Two places in a desktop robot arm need a servo standing on end, and one part serves both. Take the outside of its back as datum, centred on the axis. In one place the back lies on a servo horn with a boss 8 mm across and 2 mm high and eight M2 threads on a 16 mm circle. In the other it lies on a plastic link with four 2.7 mm holes on 24 × 12 mm, whose M2.5 screws come from the link's side, and two dowels of 2.15 mm on the same 16 mm circle. The carried servo is 34 mm thick and 28.5 mm wide. Its end is 5.25 mm above the datum, and on each of the two faces 34 mm apart it has two M2.5 threads, 22 mm apart and 8.5 mm above the datum. Their screws are countersunk, with 4.7 mm heads, because on the link the next joint's bracket swings past the outside of the legs, 19 mm from the servo's middle. The worst load is 4.1 N·m, the carried servo's stall torque, tilting the servo about the line through its two faces. Indoor use; 4,000 a year.

A bent U of 1.6 mm 5052-H32 holds the servo by both faces. It is punched, bent and black anodised.

The U is 34.2 mm inside, so the 34 mm case slides in, and the screws draw the legs onto it. Each leg is 28.5 mm wide and 12 mm high. The tilting load puts 4,100 / (4 × 22 / 2) = 93 N on each leg screw. The back is the busier place: each half takes 2.05 N·m in twist, and beside the holes of a 1.5 mm sheet that would be 3.1 × 2,050 / (23.5 × 1.5²) = 120 MPa, against a shear yield of about 111. Such a back would be 8% over and yield when the servo stalls. So the sheet is 1.6 mm, which brings this to 106 MPa and still keeps the legs within 18.7 mm of the servo's middle.

Both hole patterns share the back. An 8.2 mm centre hole fits the horn's boss, and the eight 2.2 mm holes take either the horn's screws or the link's dowels. A 1.6 mm sheet gives M2.5 only three and a half turns of thread, so the four link threads sit in drawn collars that bring them to 2.7 mm. The collars stay 2.55 mm below the servo's end.

The model, in build123d:

```python
"""Short side bracket."""

import math
from build123d import *

ELBOW_OFFSET = 24
M25 = 2.5
M2_CLEAR = 2.2
M25_CLEAR = 2.7
FLAT_HEAD_D = 4.7
LEAD_IN = 0.3
SERVO_W = 28.5
SERVO_L = 46.5
SERVO_H = 34
FACE = SERVO_H / 2
CORNER_X = 11
HORN_CIRCLE = 16
BOSS_D = 8
RECESS_D = 21.2
HORN_HOLES = [(HORN_CIRCLE / 2 * math.cos(a * math.pi / 4), HORN_CIRCLE / 2 * math.sin(a * math.pi / 4)) for a in range(8)]
RUNNING_PLAY = 0.2
SIDE_T, SIDE_R, SIDE_HOLE_Z, SIDE_H, SIDE_CORNER_R = 1.6, 1.5, 8.5, 12, 1.5
SIDE_INSIDE = FACE + RUNNING_PLAY / 2
PILOT_D, COUNTERSINK_D = BOSS_D + 0.2, FLAT_HEAD_D
COLLAR_D, COLLAR_H = M25 + SIDE_T, 1.1
LINK_HOLES = [(sx * 12, sy * 6) for sx in (-1, 1) for sy in (-1, 1)]


def outline(plane, points):
    with BuildSketch(plane) as sketch:
        twice_area = sum(a[0] * b[1] - a[1] * b[0] for a, b in zip(points, points[1:] + points[:1]))
        Polygon(*(points if twice_area > 0 else points[::-1]), align=None)
    return sketch.sketch


def corners_at(sketch, test):
    return [v for v in sketch.vertices() if test(v.X, v.Y)]


def channel(plane, inside, back, end, thickness, radius):
    """The section of a bent U: the outside of its back lies at back, and its legs run to end."""
    way = math.copysign(thickness, end - back)
    with BuildSketch(plane) as sketch:
        add(outline(Plane.XY, [(-inside - thickness, end), (-inside - thickness, back), (inside + thickness, back), (inside + thickness, end),
                               (inside, end), (inside, back + way), (-inside, back + way), (-inside, end)]))
        fillet(corners_at(sketch, lambda x, y: abs(y - back - way) < 0.01), radius)
        fillet(corners_at(sketch, lambda x, y: abs(y - back) < 0.01), radius + thickness)
    return sketch.sketch


def side_leg(plane, length):
    with BuildSketch(plane) as leg:
        Rectangle(length, SIDE_H, align=(Align.CENTER, Align.MIN))
        fillet(leg.vertices().group_by(Axis.Y)[-1], SIDE_CORNER_R)
        # Only a leg as long as the servo gets a scallop; this part's legs have none
        if length == SERVO_L:
            with Locations((-ELBOW_OFFSET / 2, SIDE_HOLE_Z + CORNER_X)):
                Circle(RECESS_D / 2, mode=Mode.SUBTRACT)
    return leg.sketch


def side_back_holes(centres):
    with BuildSketch() as holes:
        with Locations(*[(0, y) for y in centres]):
            Circle(PILOT_D / 2)
            with Locations(*HORN_HOLES):
                Circle(M2_CLEAR / 2)
    return holes.sketch


SHORT_SIDE = (SERVO_W, 2 * CORNER_X, (0,))


def side_screws(pitch):
    return [Plane((s * (SIDE_INSIDE + SIDE_T), y, SIDE_HOLE_Z), z_dir=(s, 0, 0)).location for s in (-1, 1) for y in (-pitch / 2, pitch / 2)]


def side_bracket(length, pitch, centres):
    with BuildPart() as bracket:
        extrude(channel(Plane.XZ, SIDE_INSIDE, 0, SIDE_H, SIDE_T, SIDE_R), length / 2, both=True)
        # The punch's roll-over lies inside the legs, and is their lead-in
        chamfer(bracket.edges().filter_by(Axis.Y).group_by(Axis.Z)[-1].sort_by(Axis.X)[1:3], LEAD_IN)
        extrude(side_leg(Plane.YZ, length), SERVO_H, both=True, mode=Mode.INTERSECT)
        extrude(side_back_holes(centres), SIDE_T, mode=Mode.SUBTRACT)
        # Drawn collars give the link's screws one diameter of thread
        with Locations(*[(x, y + centre, SIDE_T + COLLAR_H) for centre in centres for x, y in LINK_HOLES]):
            Cylinder(COLLAR_D / 2, COLLAR_H, align=(Align.CENTER, Align.CENTER, Align.MAX))
            Hole(M25 / 2, SIDE_T + COLLAR_H)
        with Locations(*side_screws(pitch)):
            CounterSinkHole(M25_CLEAR / 2, COUNTERSINK_D / 2, SIDE_T, 90)
    return bracket.part


result = side_bracket(*SHORT_SIDE)
```
